Wiring enters a quadcopter's body at the right rear shoulder, and this part encloses it there. Datum: the motor's axis at the arm's top face; s runs inward along the arm, w across it toward the waist.

- The arm is 17 mm wide to s = 87, then widens to 30 mm at s = 109.5.
- The deck lies from 20 to 22.5 mm up. It starts at s = 105, 22 mm wide, and reaches 30 mm at s = 109.5; these four corners are rounded to 4 mm. At (157, −15) its tail edge and the arm's turn 30° outward.
- Standoffs, 5 mm across, join arm and deck at (117, ±10) and (139, 10.5).
- Three 2.2 mm motor leads come in along the arm's middle, at 2.3 mm pitch.
- Neighbouring covers begin at s = 143.9 on the waist side and at (162.7, −18.3) on the tail side.
- Propeller blades pass 28 mm above the arm, out to s = 127.
- It carries no load beyond handling, is fitted before the deck, and should need no tools.
- Make 20,000 a year, for dry outdoor use.

Arm, standoffs and deck already surround this space, so the cover can be trapped by them and needs no screws. I mould it in PA6-GF30 with 1.5 mm walls and 0.75° of draft.

A flange under the deck has three eyes that drop over the standoffs, with 0.1 mm of play all round. The deck then shuts it in. A lip wraps round the deck's corners at a 0.2 mm gap.

Toward the motor the roof slopes down from 22.4 mm to about 7 mm above the arm, well under the blades. A notch in its nose, 7.6 mm wide and 2.8 mm high, passes the three leads side by side.

The cover is open toward the body. Its two wall ends are bevelled inside, so that the mould's halves meet there at a slant instead of rubbing. A shallow groove and a recessed panel mark the outside. The panel is an undercut in the upright wall, so a slide in the mould forms it.

CAD program (FreeCAD, mm):

```python
"""Right rear cover, drawn in the aircraft's frame: x toward the tail, y to the right, z up.
The brief's datum lies at (156, 172, 15); from there s runs toward -x and -y, at 60 degrees to the x axis."""

import math
import FreeCAD as App
import Part
from FreeCAD import Vector

MOTOR_X, MOTOR_Y, ARM_ANGLE = 156, 172, 60
ADAPTER_T = 4
BOTTOM_T = 3
ARM_T = 6
STANDOFF_L = 20
DECK_T = 2.5
Z_CARGO = 2
Z_BOTTOM = Z_CARGO + ADAPTER_T
Z_FLOOR = Z_BOTTOM + BOTTOM_T
Z_ARM = Z_FLOOR + ARM_T
Z_CEILING = Z_ARM + STANDOFF_L
Z_DECK = Z_CEILING + DECK_T
WALL, DRAFT, SEAM, SNUG = 1.5, 0.75, 0.4, 0.1
SHUT_OFF = 3.5  # the lean of the faces on which a mould's halves shut
STANDOFF_D = 5


def along(s, w, r=0):
    """A point of the right rear arm: s inward from the motor, w across toward the waist, r its corner radius."""
    c, n = math.cos(math.radians(ARM_ANGLE)), math.sin(math.radians(ARM_ANGLE))
    return MOTOR_X - s * c - w * n, MOTOR_Y - s * n + w * c, r


ARM_HALF = 8.5
REAR_HALF, REAR_TIP, REAR_TIP_HALF, REAR_FULL, REAR_SEAM = 15, 105, 11, 109.5, 143.5
TAIL = 90.5
REAR_TIP_POSTS = [along(117, w)[:2] for w in (-10, 10)]
REAR_SEAM_POST = along(139, 10.5)[:2]
CAP_END, CAP_END_HALF, CAP_TOP = 73.5, 5.5, Z_DECK - 0.1
CAP_ROWS = [(70, 21.1, 5.3), (86, 25.3, 5.8), (90, 26.8, 6.4), (94, 29.3, 7.3), (102.5, CAP_TOP, 9.8), (108, CAP_TOP, 12.6)]
CAP_ROOF, GROOVE_DEPTH, GROOVE_START, GROOVE_END, GROOVE_HALF = 2.6, 0.9, 76, 100, (3, 4)
PANEL_DEPTH, PANEL_TOP = 0.6, 31.4
SHUT_LAND, SHUT_BEVEL = 0.4, 30  # the parting crosses each wall's end at a slant, from that far behind its face; inside it the end is bevelled
GATE_X = 87.6
GATE_W = 1.8
TAIL_HALF = 22


def corners(points):
    """For each corner (x, y, radius) of an outline: its point, its radius, the ways in and out, and the angle that it turns."""
    at = [Vector(p[0], p[1], 0) for p in points]
    for k, p in enumerate(points):
        come, go = (at[k] - at[k - 1]).normalize(), (at[(k + 1) % len(at)] - at[k]).normalize()
        yield at[k], p[2] if len(p) > 2 else 0, come, go, math.atan2(come.cross(go).z, come.dot(go))


def outline(points, z):
    """The closed wire round corners (x, y) or (x, y, radius), at height z."""
    bends = []
    for at, r, come, go, turn in corners(points):
        at = at + Vector(0, 0, z)
        leg = r * math.tan(abs(turn) / 2)
        crown = at + (go - come).normalize() * (r / math.cos(turn / 2) - r) if r else None
        bends.append((at - come * leg, crown, at + go * leg))
    edges = []
    for (a, crown, b), (c, _, _) in zip(bends, bends[1:] + bends[:1]):
        if crown is not None:
            edges.append(Part.Arc(a, crown, b).toShape())
        edges.append(Part.LineSegment(b, c).toShape())
    return Part.Wire(edges)


def inset(points, by):
    """The outline with its edges moved inward: one distance, or one for the edge that leaves each corner."""
    by = list(by) if isinstance(by, (list, tuple)) else [by] * len(points)
    rows = list(corners(points))
    hand, moved = math.copysign(1, sum(row[4] for row in rows)), []
    for k, (at, r, come, go, turn) in enumerate(rows):
        p = at + (go * by[k - 1] - come * by[k]) * (hand / math.sin(turn))
        moved.append((p.x, p.y, r and max(r - math.copysign(1, hand * turn) * by[k], 0.3)))
    return moved


def drafted(points, z0, z1, angle=DRAFT):
    """The outline at z0, narrowing by that angle on its way to z1."""
    ends = ((z0, points), (z1, inset(points, abs(z1 - z0) * math.tan(math.radians(angle)))))
    return Part.makeLoft([outline(p, z) for z, p in ends], True, True)


def shut_off_lean(high):
    return high * math.tan(math.radians(SHUT_OFF))


def prism(points, z0, z1):
    return Part.Face(outline(points, z0)).extrude(Vector(0, 0, z1 - z0))


def oblong(x0, y0, x1, y1, r=0):
    return [(x0, y0, r), (x1, y0, r), (x1, y1, r), (x0, y1, r)]


def arm_section(s, points):
    """The closed polygon through points (w, z) in the plane that crosses the arm at s."""
    at = [Vector(*along(s, w)[:2], z) for w, z in points]
    return Part.makePolygon(at + at[:1])


TAIL_CORNER = (TAIL, MOTOR_Y - (MOTOR_X - TAIL) * math.tan(math.radians(ARM_ANGLE)) - REAR_HALF / math.cos(math.radians(ARM_ANGLE)), 6)
REAR_SHOULDER = [TAIL_CORNER, along(REAR_FULL, -REAR_HALF, 4), along(REAR_TIP, -REAR_TIP_HALF, 4), along(REAR_TIP, REAR_TIP_HALF, 4), along(REAR_FULL, REAR_HALF, 4)]
REAR_OUTER = [along(87, -ARM_HALF, 30), along(REAR_FULL, -REAR_HALF, 15), TAIL_CORNER]
REAR_INNER = [along(REAR_FULL, REAR_HALF, 15), along(87, ARM_HALF, 30)]
CAP_NOSE = [along(CAP_END + 2.5, ARM_HALF), along(CAP_END, CAP_END_HALF), along(CAP_END, -CAP_END_HALF), along(CAP_END + 2.5, -ARM_HALF)]
SHOULDER_PLAN = [along(REAR_SEAM, REAR_HALF), *REAR_INNER, *CAP_NOSE, *REAR_OUTER, (TAIL, TAIL_HALF + SEAM), (86, TAIL_HALF + SEAM), along(REAR_SEAM, -6)]
SHOULDER_POSTS = [*REAR_TIP_POSTS, REAR_SEAM_POST]
SHOULDER_OPEN = 3
SHOULDER_SKYLIGHT = [along(123, -11, 3), along(123, 11, 3), along(132, 11, 3), along(135, 5, 3), along(170, 5), (80, 15), (86.5, 18), (86.5, 30, 3)]


def above_cap(drop=0):
    """All that lies over the sloping cap and its two bevels."""
    sections = []
    for s, z, a in CAP_ROWS:
        z = z - drop
        sections.append(arm_section(s, [(-20, 60), (-20, z + a - 20), (-a, z), (a, z), (20, z + a - 20), (20, 60)]))
    return Part.makeLoft(sections, True, True)


def cap_groove():
    """The bevelled groove down the cap's slope, with its corners cut off."""
    rows, first, last, sections = CAP_ROWS, GROOVE_START, GROOVE_END, []
    for s in (first, first + 1.1, first + 1.9, *[row[0] for row in rows if first + 2 < row[0] < last - 2], last - 1.4, last - 0.7, last):
        z = next(z0 + (z1 - z0) * (s - s0) / (s1 - s0) for (s0, z0, _), (s1, z1, _) in zip(rows, rows[1:]) if s <= s1)
        corner = max(first + 1.9 - s, s - last + 1.4, 0) * 0.7
        half = GROOVE_HALF[0] + (GROOVE_HALF[1] - GROOVE_HALF[0]) * (s - first) / (last - first) - corner
        deep = GROOVE_DEPTH if first < s < last else -0.1
        sections.append(arm_section(s, [(-half - 1, z + 1), (deep - half, z - deep), (half - deep, z - deep), (half + 1, z + 1)]))
    return Part.makeLoft(sections, True, True)


def shoulder_room():
    """The hollow under a shoulder cover, with the notch for the motor leads and the holes for the standoffs"""
    shut = len(SHOULDER_PLAN) - SHOULDER_OPEN
    inside = inset(SHOULDER_PLAN, [WALL] * shut + [-2] * SHOULDER_OPEN)
    room = drafted(inside, Z_ARM, Z_CEILING - WALL).cut(above_cap(CAP_ROOF))
    notch = drafted([along(s, w) for s, w, _ in oblong(CAP_END - 1, -3.8, CAP_END + 4, 3.8)], Z_ARM, Z_ARM + 2.8, 5)
    holes = [Part.makeCone(STANDOFF_D / 2 + 3 * SNUG, STANDOFF_D / 2 + SNUG, STANDOFF_L, Vector(*p, Z_ARM)) for p in SHOULDER_POSTS]
    skylight = prism(SHOULDER_SKYLIGHT, Z_CEILING - WALL, Z_CEILING).common(drafted(inside, Z_ARM, Z_CEILING))
    for part in (notch, *holes, skylight):
        room = room.fuse(part)
    return room.removeSplitter()


def wall_end_bevels():
    """The core forms the inner part of both walls' ends, so that it shuts on the cavity at a slant"""
    plan, shut, high = SHOULDER_PLAN, len(SHOULDER_PLAN) - SHOULDER_OPEN, STANDOFF_L - WALL
    lean, draft = shut_off_lean(high), high * math.tan(math.radians(DRAFT))
    foot, head = [inset(plan, [SHUT_LAND + a] * shut + [b] * SHOULDER_OPEN) for a, b in ((0, 0), (lean, draft))]
    bevels = []
    for k, way in ((0, -1), (shut, 1)):
        start, corner = Vector(*foot[k][:2], 0), Vector(*plan[k][:2], 0)
        across = (Vector(*plan[k + way][:2], 0) - corner).normalize()
        turn = math.copysign(SHUT_BEVEL, across.cross(Vector(*plan[k - way][:2], 0) - corner).z)
        slant = App.Rotation(Vector(0, 0, 1), turn).multVec(across)
        wedge = [start - slant * WALL, start + slant * (2 * WALL), start + across * (2 * WALL)]
        bevels.append(Part.Face(outline([(p.x, p.y) for p in wedge], Z_ARM)).extrude(Vector(*head[k][:2], high) - start))
    return bevels


# x runs inward along the arm, y down, z into the wall
REAR_WALL = App.Placement(
    Vector(*along(0, REAR_HALF)[:2], 0),
    App.Rotation(Vector(0, 0, 1), ARM_ANGLE + 180) * App.Rotation(Vector(1, 0, 0), -90),
)


def wall_panel(s0, s1, z0):
    """A bevelled recess in the wall of a rear shoulder that faces the waist."""
    points = [(s0, z0, 1), (s1 - 3, z0, 1), (s1, z0 + 3, 1), (s1, PANEL_TOP, 1), (s0 + 3, PANEL_TOP, 1), (s0, PANEL_TOP - 3, 1)]
    panel = drafted(inset([(s, -z, r) for s, z, r in points], -0.3), -0.2, PANEL_DEPTH + 0.15, 55)
    return panel.transformed(REAR_WALL.toMatrix())


def shoulder_cover():
    cover = drafted(SHOULDER_PLAN, Z_ARM, Z_DECK + 1)
    cover = cover.cut(above_cap())
    cover = cover.cut(prism([along(s, w) for s, w, _ in oblong(CAP_ROWS[-1][0] - 0.01, -70, 220, 70)], Z_CEILING, Z_DECK + 2))
    # the lip wraps round the deck's corners
    cover = cover.cut(prism(inset([*REAR_SHOULDER, (60, 30)], -0.2), Z_CEILING, Z_DECK + 2))
    for tool in (cap_groove(), shoulder_room(), wall_panel(113.5, 135, 17.5), *wall_end_bevels()):
        cover = cover.cut(tool)
    # the gate's pad
    pad = prism(oblong(GATE_X - GATE_W / 2, TAIL_HALF + SEAM, GATE_X + GATE_W / 2, TAIL_HALF + WALL), Z_CEILING - WALL, Z_CEILING)
    return cover.fuse(pad).removeSplitter()


result = shoulder_cover()
Part.show(result)
```
